Overload protection for a balance's weighing cell: a sliding cone carries the pan and gives way when someone leans on it. Heights are from the top of a fixed stop ring, 2 mm thick with a 9.4 mm bore.

- Slides on an upright spindle, 3.96 mm across over its PTFE coat. A 7 mm circlip at +7 mm stops it upward.
- Pan carrier: its tapered bore measures 12.9 mm at +1.5 and 11.86 mm at +6.7, and must seat without play.
- Spring: 8.6 mm outside, 0.7 mm wire, 15 mm free, 1.07 N/mm, standing on a seat at -23 mm. It must hold the cone up with 5.3 N.
- Above that force the cone sinks 1 mm and lands on the stop ring.
- A 20 N push may act 40 mm off the axis; the cone must not jam.
- A sideways knock should end in the ring's bore, after 0.2 mm.
- It conducts the pan's charge to clip and spring.
- Yearly need: 3,000.

Jamming sets the shape. A push at 40 mm is held by side forces at the two ends of the bore, and the cone locks once friction exceeds length / (2 x 40). I make the bore 28 mm long, which allows 0.35; brass on PTFE stays well below that.

There is no height for such a bore above the ring, so a 6.2 mm sleeve runs down inside the spring, 0.5 mm clear of its coils. It ends 2 mm above the spring's seat, leaving 1 mm when the cone has sunk. The spring bears on a shoulder at -13 mm, which sets its length to 10 mm: 5 mm x 1.07 N/mm = 5.3 N.

Above the shoulder the barrel is 9 mm across, 0.2 mm a side inside the ring. The cone's 13 mm base starts 1 mm above the ring and overlaps its bore by 1.8 mm all round. Its taper matches the carrier's.

It is turned from C360 brass, which cuts cleanly and conducts without plating. The bore is 4.0 mm, 0.04 mm over the coated spindle.

The model, in OpenSCAD:

```openscad
// Cone. Its long bore slides on the spindle's PTFE coat even under a push at the pan's rim.
// The model's z = 0 is the cone's base, 1 mm above the stop ring's top; values ending in _z count from 87 mm below that top.

$fn = 96;

collar_z = 85;
stop_ring_t = 2;
overload_travel = 1;

sleeve_d = 6.2;
sleeve_z = 66;
barrel_d = 9;
barrel_z = 74;
cone_h = 6;
cone_d = 13;
cone_taper = 0.2;
cone_z = collar_z + stop_ring_t + overload_travel;

function cone_radius(z) = (cone_d - cone_taper * (z - cone_z)) / 2;

cone_sleeve = [
    [sleeve_d / 2, sleeve_z - cone_z],
    [sleeve_d / 2, barrel_z - cone_z],
    [barrel_d / 2, barrel_z - cone_z],
    [barrel_d / 2, 0],
    [cone_d / 2, 0]
];

profile = concat(
    [[2, sleeve_z - cone_z]],
    cone_sleeve,
    [[cone_radius(cone_z + cone_h), cone_h], [2, cone_h]]
);

rotate_extrude()
    polygon(profile);
```
